A moulded plastic knob turns an M10 × 1 steel adjusting screw, and needs a core that fixes it to the screw. Taking the core's lower face as zero, the screw ends at 15.3 mm and a nut 5 mm thick is jammed down on the core from above; at the highest setting the lower face itself runs against the flat brass end of a cover, 32.5 mm across, and stops the knob. Normal torque is 0.7 N·m, a rough hand may reach 5 N·m or pull with 200 N, and the plastic round the core is 26 mm in diameter. 1,000 a year.

The core has three jobs: grip the thread, take the nut's squeeze and not turn or pull out of the plastic. Hexagon brass bar, 17 mm across flats, gives the turning grip without any milling. Its corners reach 19.6 mm, so the 26 mm hub still has 3.2 mm of plastic outside them.

A groove 2 mm wide, turned to 15 mm at mid-height, fills with plastic and locks the piece lengthwise. A 200 N pull shears roughly 118 mm² there, about 1.7 MPa.

The height is 10 mm: with the 5 mm nut on top, the screw's end just shows. That gives ten turns of M10 × 1 in brass, and the jammed nut stops the core from creeping round the screw. Both end faces are flat, so nut and cover bear on metal and not on the moulding. C360 cuts quickly and needs no plating here.

The model, in build123d:

```python
"""Knob insert."""

from build123d import *

RELIEF_W = 2
SCREW_D = 10
INSERT_AF, INSERT_H, INSERT_WAIST = 17, 10, 15
UP = (Align.CENTER, Align.CENTER, Align.MIN)
CUT = Mode.SUBTRACT


def rod(d, z0, z1, mode=Mode.ADD, top=None):
    """A round feature on the axis; with top it tapers to that diameter."""
    with Locations((0, 0, z0)):
        if top is None:
            Cylinder(d / 2, z1 - z0, align=UP, mode=mode)
        else:
            Cone(d / 2, top / 2, z1 - z0, align=UP, mode=mode)


def hexagon(af, z0, z1, mode=Mode.ADD):
    with BuildSketch(Plane.XY.offset(z0), mode=Mode.PRIVATE) as section:
        RegularPolygon(af / 2, 6, major_radius=False)
    extrude(section.sketch, z1 - z0, mode=mode)


with BuildPart() as insert:
    hexagon(INSERT_AF, 0, INSERT_H)
    rod(2 * INSERT_AF, (INSERT_H - RELIEF_W) / 2, (INSERT_H + RELIEF_W) / 2, CUT)
    rod(INSERT_WAIST, 0, INSERT_H)
    Hole(SCREW_D / 2)  # M10 x 1

result = insert.part
```
